This piece carries a motor's rotor on a turning hub and passes on up to 1 N m. It also centres the arm that is screwed under the hub. Heights are from the hub's lower face.

- Hub: open from below with a 92 mm bore, its floor 4 mm up and open within 36.2 mm radius. Four M3 threads in the floor at 41.5 mm radius, from 45°.
- Arm: a 92 mm bore against the hub's lower face. It needs at least 2 mm of pilot. Other parts begin 3 mm below the face.
- Rotor: bore 14 mm, from 33 to 52.5 mm up, bonded on.
- Rotor cap: bears on the rotor's top. From that face its Ø9 pilot reaches 1.5 mm down and its M4 screw 8 mm.
- Fixed parts: nothing within 22 mm radius below the motor; a clamp ring outside that, from 5.7 mm up.

−15 to +25 °C, three a year.

Rotor and arm must share one axis, so the stub is a single turned piece. Rotor seat, flange and pilot are cut in one chucking, from free-cutting stainless 303.

The flange is Ø91.96 and 6.5 mm thick. Four millimetres fill the hub's bore and 2.5 mm stand out below to centre the arm. The M3 heads are sunk 3.2 mm, because little room is left underneath.

The stem is Ø18 up to a shoulder for the rotor, then Ø13.95, which leaves 0.025 mm all round for adhesive. At 1 N m the bond sees about 1000 / (2π × 7² × 19) = 0.17 MPa.

The stem ends 0.5 mm below the rotor's top, so the cap presses on the rotor and not on the stem. A 1.5 mm recess takes the cap's pilot, with the M4 thread below it.

The model, in CadQuery:

```python
"""Drive stub. z = 0 lies 45 mm above the hub's lower face."""

from math import cos, radians, sin
import cadquery as cq


def polar(r, angle):
    return r * cos(radians(angle)), r * sin(radians(angle))


def circle_of(r, count, first=0):
    return [polar(r, first + 360 * k / count) for k in range(count)]


BEAM_Z = -69  # the arm's centre line
POST_D = 2.184  # 2-56 UNC, not used in this piece
PITCH = {POST_D: 0.454, 2.5: 0.45, 3: 0.5, 4: 0.7, 5: 0.8}
CLEAR = {POST_D: 2.35, 2.5: 2.9, 3: 3.4, 4: 4.5, 5: 5.5}
CBORE = {2.5: 4.8, 3: 6, 4: 8}
PILOT = 0.02  # a pilot's clearance, a side
LEAD, EDGE = 0.5, 0.3  # lead-in chamfer, broken edge
FLOOR_Z = -41
BOND = 0.025
ROTOR_BORE_R, ROTOR_Z, ROTOR_TOP = 7, -12, 7.5
STUB_R, STUB_PILOT_H, STUB_TAP = 9, 2.5, 7.5  # the stub's flange closes the hub and is the arm's pilot
STUB_SCREWS = circle_of(41.5, 4, 45)
STUB_SINK = 3.2
CAP_PILOT_R, CAP_PILOT, CAP_GAP = 4.5, 1.5, 0.5  # the cap bears on the rotor, clear of the stub's end
DRUM_TOP = 24
DRUM_BORE_R = 46
HUB_SEAT_Z = BEAM_Z + DRUM_TOP
STUB_TOP = ROTOR_TOP - CAP_GAP
STUB_Z = HUB_SEAT_Z - STUB_PILOT_H


def blind_tapped(body, sink, size, length):
    """A tapped hole on the axis, begun at a depth of sink below the top."""
    body = body.faces(">Z").workplane(offset=-sink).hole(size, length)
    return body.faces(">Z").workplane(offset=-sink).hole(size - PITCH[size], length + 2 * PITCH[size])


stub = (
    cq.Workplane("XY", origin=(0, 0, STUB_Z))
    .circle(DRUM_BORE_R - PILOT)
    .extrude(FLOOR_Z - STUB_Z)
    .edges("%CIRCLE")
    .chamfer(LEAD)
    .faces(">Z")
    .workplane()
    .circle(STUB_R)
    .extrude(ROTOR_Z - FLOOR_Z)
    .faces(">Z")
    .edges()
    .chamfer(EDGE)
    .faces(">Z")
    .workplane()
    .circle(ROTOR_BORE_R - BOND)
    .extrude(STUB_TOP - ROTOR_Z)
    .faces(">Z")
    .edges()
    .chamfer(LEAD)
    .faces(">Z")
    .workplane()
    .hole(2 * (CAP_PILOT_R + 0.1), CAP_PILOT)
)
stub = blind_tapped(stub, CAP_PILOT, 4, STUB_TAP)
stub = stub.faces("<Z").workplane().pushPoints(STUB_SCREWS).cboreHole(CLEAR[3], CBORE[3], STUB_SINK)

result = stub
```
